- One long side of an open cargo tray on a small four-wheeled vehicle. It keeps loads in, covers most of the tyres' width and anchors tie-down straps.
- Datum: x from the vehicle's middle, y along it from mid-length, z from the ground.
- Deck: top at z 295, edge at x 255. M6 screws at x 239, y ±70, ±210 and ±350.
- Tyres: 336 mm across, from x 287 to 377, axles at y ±303, z 168.
- Ends: 3 mm plates are welded on, with their inner faces at y ±423.
- Straps: 25 mm webbing crosses the tray at y ±132 and ±397, and pulls up to 400 N on the side's outer edge.
- The tray should be at least 100 mm deep. Nothing may pass x 400.
- Outdoors. 200 a year.

One 2 mm S355 sheet with three bends does all three jobs. A 27 mm foot lies on the deck under its screws, with 8 mm holes for play. The wall rises flush with the deck's edge to z 325, then leans out by 30 degrees, so that the tray widens above the tyres. At z 417 it turns into a flat flange that runs out to x 372. Its underside is 79 mm above the tyres, and the tray is 122 mm deep.

The strap slots are 28 x 4 mm and leave 16 mm of metal to the flange's edge. A 400 N pull on that edge, about 64 mm from the bend, gives an estimated 295 MPa, against a yield of 355. That rules out thinner sheet, and ratchet straps too; it is to be tested.

The length is 846 mm, to meet the end plates. A window of 36 x 86 mm is cut in the middle of the wall. Laser and press brake need no special tool. Laser-cut edges are sharp, and would chafe the straps and cut hands. Those of the slots, the window and the flange are therefore broken by 0.3 mm on the flat blank, before bending and painting. The model doesn't show this, so it is a note on the drawing.

The model, in build123d:

```python
"""Left tray side. Foot, leaning wall and flange over the tyres."""

from math import cos, radians, sin, tan
from build123d import *

SHEET, BEND_R = 2, 2
HULL_X, HULL_Y, HULL_TOP, LEDGE = 255, 428, 291, 27
INNER_Y = HULL_Y - SHEET
GASKET = 2
DECK_Z = HULL_TOP + GASKET
DECK_TOP = DECK_Z + SHEET
SCREW_X, SCREW_YS, DECK_HOLE = 239, range(-350, 351, 140), 8
WALL, TRAY_X, TRAY_TOP, KNEE_Z, LEAN = 2, 372, 417, 325, 30
WINDOW_W, WINDOW_L, WINDOW_UP = 36, 86, 53
CORNER_T = 3
WEB_SLOT = (28, 4)
CROSS_STRAP_YS = (-397, -132, 132, 397)
STRAP_BAR = 16
EDGE_BREAK = 0.3  # on the cut edges of slots, window and flange, before painting; it is not drawn


def outline(points, radius=0, plane=Plane.XY):
    """A polygon whose corners have one radius, or each its own as a third number."""
    area = sum(a[0] * b[1] - a[1] * b[0] for a, b in zip(points, [*points[1:], points[0]]))
    with BuildSketch(plane) as sketch:
        Polygon(*[p[:2] for p in (points if area > 0 else points[::-1])], align=None)
        for point in points:
            if r := point[2] if len(point) > 2 else radius:
                fillet(sketch.vertices().sort_by_distance(point[:2])[0], r)
    return sketch.sketch


def bent(path, thick, plane, radius=BEND_R, offset=0):
    """The section of sheet that lies to the left of a path, with an inner radius at each corner."""
    path, faces = [Vector(p) for p in path], ([], [])
    ways = [(b - a).normalized() for a, b in zip(path, path[1:])]
    for point, a, b in zip(path, [ways[0], *ways], [*ways, ways[-1]]):
        mitre, turn = Vector(-a.Y - b.Y, a.X + b.X) / (1 + a.dot(b)), a.cross(b).Z
        for far, face in enumerate(faces):
            corner = point + mitre * (offset + far * thick)
            face.append((corner.X, corner.Y, 0 if abs(turn) < 1e-6 else radius + thick * ((turn > 0) != far)))
    return outline(faces[0] + faces[1][::-1], plane=plane)


def circles(spots, d, plane=Plane.XY):
    with BuildSketch(plane) as sketch:
        with Locations(*spots):
            Circle(d / 2)
    return sketch.sketch


def oblongs(spots, size, radius, plane=Plane.XY):
    with BuildSketch(plane) as sketch:
        with Locations(*spots):
            RectangleRounded(*size, radius) if radius else Rectangle(*size)
    return sketch.sketch


def lean_x(z):
    """The tray side's outer face at a height over its knee."""
    return HULL_X + (z - KNEE_Z) * tan(radians(LEAN))


under, length = TRAY_TOP - WALL, INNER_Y - CORNER_T
wall = Plane(origin=(HULL_X, 0, KNEE_Z), x_dir=(0, 1, 0), z_dir=(cos(radians(LEAN)), 0, -sin(radians(LEAN))))
flange, foot = Plane.XY.offset(TRAY_TOP), Plane.XY.offset(DECK_TOP)
with BuildPart() as side:
    path = [(HULL_X - LEDGE, DECK_TOP), (HULL_X, DECK_TOP), (HULL_X, KNEE_Z), (lean_x(under), under), (TRAY_X, under)]
    extrude(bent(path, WALL, Plane.XZ), length, both=True)
    extrude(oblongs([(0, WINDOW_UP)], (WINDOW_W, WINDOW_L), 6, wall), -WALL, mode=Mode.SUBTRACT)
    extrude(circles([(SCREW_X, y) for y in SCREW_YS], DECK_HOLE, foot), WALL, mode=Mode.SUBTRACT)
    extrude(oblongs([(TRAY_X - STRAP_BAR - WEB_SLOT[1] / 2, y) for y in CROSS_STRAP_YS], WEB_SLOT[::-1], 1, flange), -WALL, mode=Mode.SUBTRACT)

result = side.part
```
